This closes the front of a 400 V switch cabinet on an underground rig, where water drips and dust settles. Take the middle of the cabinet's width and its mounting level as datum. The cabinet is 840 mm wide and stands from 20 to 480 mm up. Its front frame has an opening 770 mm wide, from 55 to 445 mm up, and ten M8 threads: at 134 and 402 mm either side, both 40 and 460 mm up, and at 402 mm either side, 250 mm up. A flat 3 mm rubber gasket between frame and door is squeezed to 2.5 mm. The cabinet's end plates stand 840 mm apart and reach 8 mm forward of the frame, on either side of the door. The main switch's rotary handle has an M16 barrel, 250 mm left of the middle and 140 mm up. A lead from the cabinet's earth stud bonds the door. An electrician opens the cabinet for service only. The yearly number is 60.

An even squeeze on the gasket is what keeps the water out, so the door should be flat and held all round. I take a 3 mm DC01 sheet, laser-cut and folded forward along all four edges. The door is 834 x 460 mm, which leaves 3 mm to each end plate.

It overlaps the opening by 32 mm at the sides and 35 mm above and below, and the screws sit within that border. Their 9 mm holes leave room for a frame that has drawn a little in welding. The six at the sides end 4.5 mm from the bends, which would pull them oval, so they are drilled after folding. The 17.5 mm hole takes the handle's barrel.

A plain sheet would be too limp to squeeze the gasket evenly. Even soft sponge rubber pushes back with about 0.05 N/mm², which is 1.5 N per mm along a border 30 mm wide. Taken by itself, its 35 x 3 mm upper or lower border (I = 79 mm⁴) would bow 1.5 x 268⁴ / (145 x 210,000 x 79) = 3.2 mm between screws 268 mm apart, and there is only 0.5 mm of squeeze to lose. Water would get in there. So the folded edges are 25 mm deep over all, with the corners left open to drain. That raises I to 9,100 mm⁴ and cuts the bow to 0.03 mm. The bends' inside radius of 3 mm leaves flat sheet at the side screws.

I ask the gasket's designer for closed-cell sponge rubber, as solid rubber pushes back more than ten times as hard. Sponge can't stop the screws, so I also ask for a steel ring at each, 2.5 mm thick, 9 mm inside and 16 mm outside, let into the gasket to hold the squeeze at 0.5 mm.

There are no hinges. The door weighs 0.0013 m³ x 7,850 = 10.2 kg, so one person can lift it off after undoing ten screws and the earth lead. Hinges would also pinch the gasket along one side first. The door is painted like the cabinet.

An earth lead's lug clamped on paint may not conduct. A loose live wire could then make the door live. So the lead has an M8 x 20 stud, welded to the door's back 190 mm left of the middle and 140 mm up, and masked when the door is painted.

CAD program (build123d, mm):

```python
"""Cabinet door."""

from functools import cache
from build123d import *

X, Y, Z = Vector(1, 0, 0), Vector(0, 1, 0), Vector(0, 0, 1)
CUT = Mode.SUBTRACT


def grid(us, vs):
    return [(u, v) for u in us for v in vs]


CLEAR = {3: 3.2, 6: 6.6, 8: 9, 10: 11, 12: 13.5, 16: 17.5, 20: 22, 24: 26}
SKIN = 3
TUB_LIFT = 20
CABINET = (840, 400, 460)
DOOR_SCREWS = grid((-402, -134, 134, 402), (40, 460)) + grid((-402, 402), (250,))
DOOR_OPENING = (385, 55, 445)
BREAKER = (-250, 140)
DOOR_STUD = (-190, 140)  # for the earth lead
FOLD, CORNER = 25, 7  # the folded edges' depth over all, and the open square at each corner


def shape(*corners):
    """A polygon; a corner (u, v, r) is rounded."""
    with BuildSketch() as sketch:
        Polygon(*[corner[:2] for corner in corners], align=None)
        for u, v, r in (corner for corner in corners if len(corner) == 3):
            fillet(sketch.vertices().sort_by_distance((u, v, 0))[0], r)
    return sketch.sketch


def oblong(u0, u1, v0, v1, r=0):
    return shape(*[(*corner, r) if r else corner for corner in ((u0, v0), (u1, v0), (u1, v1), (u0, v1))])


def prism(sketch, start, end, axis="z", mode=Mode.ADD):
    """A sketch in (y, z), (x, z) or (x, y), extruded along x, y or z from start to end."""
    plane, way = {"x": (Plane.YZ, X), "y": (Plane.XZ, Y), "z": (Plane.XY, Z)}[axis]
    extrude(sketch.moved(Pos(way * start) * plane.location), amount=end - start, dir=way, mode=mode)


def plate(sketch, thick):
    prism(sketch, -thick / 2, thick / 2)


def window(sketch):
    prism(sketch, -100, 100, mode=CUT)


def holes(d, points):
    """Through a plate."""
    with Locations(*points):
        Hole(d / 2)


def door_plate(half, low, high, thick, screw, opening=True):
    plate(oblong(-half, half, low, high), thick)
    if opening:
        window(oblong(-DOOR_OPENING[0], *DOOR_OPENING, 10))
    holes(screw, DOOR_SCREWS)


def folded_edge(edge, out, start, end, axis):
    """An edge with its bend, folded forward; out is 1 or -1, away from the door's middle."""
    back, front = -SKIN / 2, FOLD - SKIN / 2
    section = [(3 * SKIN, back), (0, back, 2 * SKIN), (0, front), (SKIN, front), (SKIN, -back, SKIN), (3 * SKIN, -back)]
    prism(shape(*[(edge - out * u, *rest) for u, *rest in section]), start, end, axis)


@cache
def make_cabinet_door():
    half, low, high = CABINET[0] / 2 - 3, TUB_LIFT, TUB_LIFT + CABINET[2]
    with BuildPart() as p:
        door_plate(half - CORNER, low + CORNER, high - CORNER, SKIN, CLEAR[8], opening=False)  # the side holes are drilled after folding
        holes(CLEAR[16], [BREAKER])
        for out, side, level in ((-1, -half, low), (1, half, high)):
            folded_edge(side, out, low + CORNER, high - CORNER, "y")
            folded_edge(level, out, CORNER - half, half - CORNER, "x")
        with Locations((*DOOR_STUD, -SKIN / 2)):  # M8 x 20, welded on, and masked for painting
            Cylinder(4, 20, align=(Align.CENTER, Align.CENTER, Align.MAX))
    return p.part


result = make_cabinet_door()
```
